- Insulating base on a robot's roof for two charging plates, which a charger presses from above. 48 V, 40 A.
- Datum: the centre of the roof's top face.
- Plates: copper, 56 x 140 mm, centred at x ±66; each has M5 studs at y ±45, with nuts underneath.
- Leads come up through the roof at (±66, -36).
- A lifting pin stands in the middle. Its 32 mm collar rises to 10 mm above the roof; the pad is lifted off over it with the roof.
- Roof: 2 mm sheet with 4.5 mm screw holes at (±70, 0), reached from below.
- The lid round the pad has a window of 252 x 212 mm.
- UL 94 V-0; 1,000 a year.

The pad needs a flat top for the plates, a hollow underneath for nuts and leads, and screw bosses. Moulding gives all of these in one insulating piece, so I use PC-ABS V0 with 3 mm walls.

It is 250 x 210 mm, which leaves 1 mm to the lid's window on each side, and 18 mm high. The 15 mm under the top takes nuts and cable terminals. The sides slope at 50° from upright, so that a charger arriving off line slides instead of catching. The flat top that remains, about 208 x 168 mm, still carries both plates.

A round well, about 50 mm across below its rounded edge, keeps the lifting pin free. The hole in its floor is 36 mm, 2 mm clear of the collar all round.

Two cored bosses at x ±70 take tapping screws from below, so no screw head lies near the live plates. Well and bosses taper for release.

The model, in build123d:

```python
"""Charge pad."""

import math
from build123d import *

SKIRT_GAP = 2
CLEAR = {3: 3.4, 4: 4.5, 5: 5.5, 6: 6.6, 8: 9}  # clearance holes
PAD_L, PAD_W, PAD_H, PAD_SLOPE, PAD_T, PAD_RIM, PAD_WELL = 250, 210, 18, 50, 3, 2, 50
PAD_BOSSES = [(-70, 0), (70, 0)]
CONTACT_X = 66
CONTACT_STUD_Y = 45
PIN_COLLAR = 32
PIN_WAY = PIN_COLLAR + 2 * SKIRT_GAP  # the pin stays behind, and the roof lifts off over it
CAST_R = 1
LOW, HIGH = (Align.CENTER, Align.CENTER, Align.MIN), (Align.CENTER, Align.CENTER, Align.MAX)


def grid(along, across, at=(0, 0)):
    return [(at[0] + i * along / 2, at[1] + j * across / 2) for i in (-1, 1) for j in (-1, 1)]


def holes(plane, spots, diameter, depth):
    """Holes that go in from a plane."""
    with Locations(plane), Locations(*spots):
        Cylinder(diameter / 2, depth, align=HIGH, mode=Mode.SUBTRACT)


def revolved(*outline, blend=(), mode=Mode.ADD):
    """A round body about Z from its radii and heights; the corners in blend get a casting's radius."""
    with BuildSketch(Plane.XZ) as section:
        Polygon(*outline, align=None)
        for corner in blend:
            fillet(section.vertices().sort_by_distance(corner)[0], CAST_R)
    revolve(section.sketch, Axis.Z, mode=mode)


CONTACT_STUDS = grid(2 * CONTACT_X, 2 * CONTACT_STUD_Y)


def pad_body(inset):
    """The charge pad as a solid with a well for the lifting pin: its outside, or with inset its inside."""
    side = inset / math.cos(math.radians(PAD_SLOPE))
    with BuildPart() as solid:
        with BuildSketch():
            RectangleRounded(PAD_L - 2 * side, PAD_W - 2 * side, 30 - side)
        extrude(amount=PAD_RIM, taper=1)
        extrude(solid.faces().sort_by(Axis.Z)[-1], PAD_H - PAD_RIM - inset, taper=PAD_SLOPE)
        foot = (PAD_WELL / 2 - 2 + inset, PAD_T - inset)
        revolved((0, PAD_T - inset), foot, (PAD_WELL / 2 + inset, PAD_H), (0, PAD_H), blend=[] if inset else [foot], mode=Mode.SUBTRACT)
        fillet(solid.edges().group_by(Axis.Z)[-1], 4.5 - inset)
    return solid.part


with BuildPart() as pad:
    add(pad_body(0))
    add(pad_body(PAD_T), mode=Mode.SUBTRACT)
    with Locations(*PAD_BOSSES):  # two screws from below keep it square
        Cone(4.2, 4.6, PAD_H - PAD_T, align=LOW)
    fillet([edge for edge in pad.edges(Select.LAST).filter_by(GeomType.CIRCLE) if abs(edge.radius - 4.6) < 0.01], 1)
    with Locations(*PAD_BOSSES):
        Cone(1.7, 1.55, PAD_H - PAD_T, align=LOW, mode=Mode.SUBTRACT)
    fillet([edge for edge in pad.edges(Select.LAST).filter_by(GeomType.CIRCLE) if abs(edge.radius - 1.55) < 0.01], 0.8)
    holes(Plane.XY.offset(PAD_H), CONTACT_STUDS, CLEAR[5], PAD_T)
    holes(Plane.XY.offset(PAD_T), [(0, 0)], PIN_WAY, PAD_T)

result = pad.part
```
